A shopper lifts a loaded basket, 170 N in all, by the middle of this handle, which stands upright in use and otherwise lies folded forward on the basket's rim. Taking the pivot axis as datum, it turns in two 10.3 mm holes at the middle of the basket's ends, in lugs 4.3 mm thick whose outer faces are 433 mm apart; each hole has a side slot 4.1 mm wide, reaching 7.5 mm from the axis, that lines up at 55° of swing. The rim's step lies 10 mm below the axis, its outline reaches 232 mm to each side and 177 mm forward, the raised rim ends 12 mm behind the axis and stops the swing, and 100,000 handles are needed a year for indoor use.

The load wants a deep bar, while the rim allows a height of only about 20 mm. I make a polypropylene channel, 20 mm high and about 26 mm deep across the front, injection moulded in one piece. It opens outward, so the fingers pull on a smooth web. Spread over a 90 mm hand, 170 N gives about 15 MPa in the bar.

The pins are part of the moulding: 10 mm across, and cored so that their walls stay near 2.5 mm. Each ends in a bit 3.5 mm wide that reaches 7 mm from the axis and lies about 0.5 mm behind its lug. It passes the slot only at 55°, so neither the folded nor the upright handle can come out. A rib ties the flanges of each leg where the raised handle meets the rim.

The part in CadQuery (millimetres):

```python
"""Carry handle. A channel section, open outward, with the pivot axis along x."""

from math import atan2, cos, degrees, hypot, radians, sin, sqrt, tan
import cadquery as cq

STEP_Z = 384
RIM_Z = 404
RIM_PLAN = (187, 166, 45, 11, 55)
STEP_END_Y = 12
CARRY_PLAN, CARRY_H, CARRY_WEB, CARRY_FLANGE = (179, 146, 38, 4, 50), RIM_Z - STEP_Z, 4, (3.8, 4.4)  # flange: at edge and root
PIVOT_D = 10
BIT_W = 3.5
BIT_R = 7
BIT_T = 3
LUG_T = 4.5
LUG_GAP = 0.5
CARRY_X = CARRY_PLAN[0] + CARRY_PLAN[2]
LUG_X = CARRY_X - LUG_GAP - LUG_T


def plan(size, z, grow=0):
    """A rectangle with bowed sides and round corners, grown evenly all round."""
    x, y, end_bow, side_bow, radius = size
    end_r = (y**2 + end_bow**2) / (2 * end_bow)
    side_r = (x**2 + side_bow**2) / (2 * side_bow)
    end_x, side_y = x + end_bow - end_r, y + side_bow - side_r

    # centre of the corner arc, tangent to the end and side arcs
    dist = hypot(end_x, side_y)
    ux, uy = -end_x / dist, side_y / dist
    along = ((end_r - radius) ** 2 - (side_r - radius) ** 2 + dist**2) / (2 * dist)
    across = sqrt((end_r - radius) ** 2 - along**2)
    cx, cy = end_x + along * ux - across * uy, along * uy + across * ux

    a = degrees(atan2(cy, cx - end_x))
    b = degrees(atan2(cy - side_y, cx))
    arcs = [
        (end_x, 0, end_r, -a, a),
        (cx, cy, radius, a, b),
        (0, side_y, side_r, b, 180 - b),
        (-cx, cy, radius, 180 - b, 180 - a),
        (-end_x, 0, end_r, 180 - a, 180 + a),
        (-cx, -cy, radius, 180 + a, 180 + b),
        (0, -side_y, side_r, 180 + b, 360 - b),
        (cx, -cy, radius, 360 - b, 360 - a),
    ]
    edges = []
    for px, py, r, start, end in arcs:
        points = [
            cq.Vector(px + (r + grow) * cos(radians(t)), py + (r + grow) * sin(radians(t)), z)
            for t in (start, (start + end) / 2, end)
        ]
        edges.append(cq.Edge.makeThreePointArc(*points))
    return cq.Wire.assembleEdges(edges)


def stack(size, *levels):
    """A solid through one plan at several (height, growth) levels."""
    return cq.Workplane(obj=cq.Solid.makeLoft([plan(size, z, grow) for z, grow in levels], True))


def pin_cores():
    """The hollows of the carry handle's pins."""
    floor, mouth = LUG_X - 1, CARRY_X + CARRY_WEB + 1
    return (
        cq.Workplane("XY")
        .polyline([(floor, 0), (floor, 2.3), (mouth, 2.5), (mouth, 0)])
        .close()
        .revolve(360, (0, 0, 0), (1, 0, 0))
        .mirror("YZ", union=True)
    )


half, (edge, root) = CARRY_H / 2, CARRY_FLANGE
handle = stack(RIM_PLAN, (-half, -0.8), (0, -0.5), (half, -0.8)).faces(">Z").edges().fillet(2)
handle = handle.cut(stack(CARRY_PLAN, (-half, 0.3), (0, 0), (half, 0.3)))
inner_edges = [e for face in handle.faces("|Z").vals() for e in face.innerWires()[0].Edges()]
handle = handle.newObject(inner_edges).fillet(3)

# keeps the front half, its ends rounded about the pivot axis
bounds = (
    cq.Workplane("YZ", origin=(-250, 0, 0))
    .circle(half)
    .extrude(500)
    .union(cq.Workplane("XY").box(500, 200, 2 * CARRY_H).translate((0, -100, 0)))
)
handle = handle.intersect(bounds)

# the groove
groove = (
    cq.Workplane("XY", origin=(0, 0, edge - half))
    .polyline([(-250, -200), (250, -200), (250, 6.4), (0, 1), (-250, 6.4)])
    .close()
    .extrude(CARRY_H - 2 * edge)
    .cut(stack(CARRY_PLAN, (edge - half, 32), (root - half, CARRY_WEB), (half - root, CARRY_WEB), (half - edge, 32)))
)
# ties the flanges where the raised handle meets the rim
rib_end = 1.5 - 20 * tan(radians(90 - 88.5))
ribs = (
    cq.Workplane("XY")
    .polyline(
        [
            (CARRY_X, -STEP_END_Y - 1.5),
            (CARRY_X + 20, -STEP_END_Y - rib_end),
            (CARRY_X + 20, -STEP_END_Y + rib_end),
            (CARRY_X, -STEP_END_Y + 1.5),
        ]
    )
    .close()
    .extrude(half, both=True)
    .mirror("YZ", union=True)
)
handle = handle.cut(groove.cut(ribs))

# pins, each with a bit that lies behind its lug
neck, tip, radius = LUG_X - 0.4, LUG_X - 0.4 - BIT_T, PIVOT_D / 2
bit = (
    cq.Workplane("XY")
    .polyline([(neck, radius - 1.5), (neck, BIT_R), (tip + 1.5, BIT_R), (tip, radius - 1.5)])
    .close()
    .extrude(BIT_W / 2, both=True)
)
pins = (
    cq.Workplane("XY")
    .polyline([(CARRY_X + 2, 0), (CARRY_X + 2, radius), (tip + 1, radius), (tip, radius - 1), (tip, 0)])
    .close()
    .revolve(360, (0, 0, 0), (1, 0, 0))
    .union(bit)
    .mirror("YZ", union=True)
)

result = handle.union(pins).cut(pin_cores())
```
